A free-standing table carries a model building inside a climbing machine. Each of its four legs is a 40 x 40 mm steel tube with a 1.2 mm wall, open at the bottom, 130 mm above the floor. This part closes the leg's end and passes the load to a levelling foot on the leg's axis. The foot's M10 stud runs through an M10 weld nut, 17 mm across flats and 8 mm high, fixed under this part, and may rise 20 mm into the tube. Table and building weigh 75 kg; if the table rocks on two feet, one leg takes 370 N. It stands in a dry hall, and four are needed a year.

The part has to turn a thin tube wall into a seat for a nut. A flat plate does that, laser-cut from 4 mm S235, welded on and painted with the table.

It is 46 mm square, so it stands 3 mm proud of the tube all round and gives the fillet weld a ledge. The corners have a 4 mm radius. The central hole is 12.5 mm, which lets the M10 stud pass freely, so the thread in the nut alone sets the height.

From the nut's flats to the tube wall is about 10 mm. Shared over four sides, 370 N bends a 17 mm strip by 370 / 4 x 10.3 = 950 N mm, or 21 MPa in 4 mm plate.

The part in build123d (millimetres):

```python
"""Stand pad."""

from build123d import *

BASE_TUBE = (40, 40, 1.2)
TUBE = BASE_TUBE[0]
CORNERS = ((-1, -1), (1, -1), (1, 1), (-1, 1))
STAND_PAD_T = 4
UP = (0, 0, 1)


def grid(width, height, x=0, y=0):
    """The four corners of a rectangle about x, y."""
    return [(x + i * width / 2, y + j * height / 2) for i, j in CORNERS]


def plate(outline, thickness, *hole_sets):
    """A flat piece on z = 0; each hole set gives the places of each diameter."""
    with BuildPart() as piece:
        extrude(outline, amount=thickness, dir=UP)
        for holes in hole_sets:
            for diameter, spots in holes.items():
                with Locations(*spots):
                    Hole(diameter / 2)
    return piece.part


def rounded_polygon(corners, radius):
    with BuildSketch() as outline:
        with BuildLine():
            Polyline(*corners, close=True)
        make_face()
        fillet(outline.vertices(), radius)
    return outline.sketch


def rounded_rectangle(width, height, radius=2, x=0, y=0):
    return rounded_polygon(grid(width, height, x, y), radius)


result = plate(rounded_rectangle(TUBE + 6, TUBE + 6, 4), STAND_PAD_T, {12.5: [(0, 0)]})
```
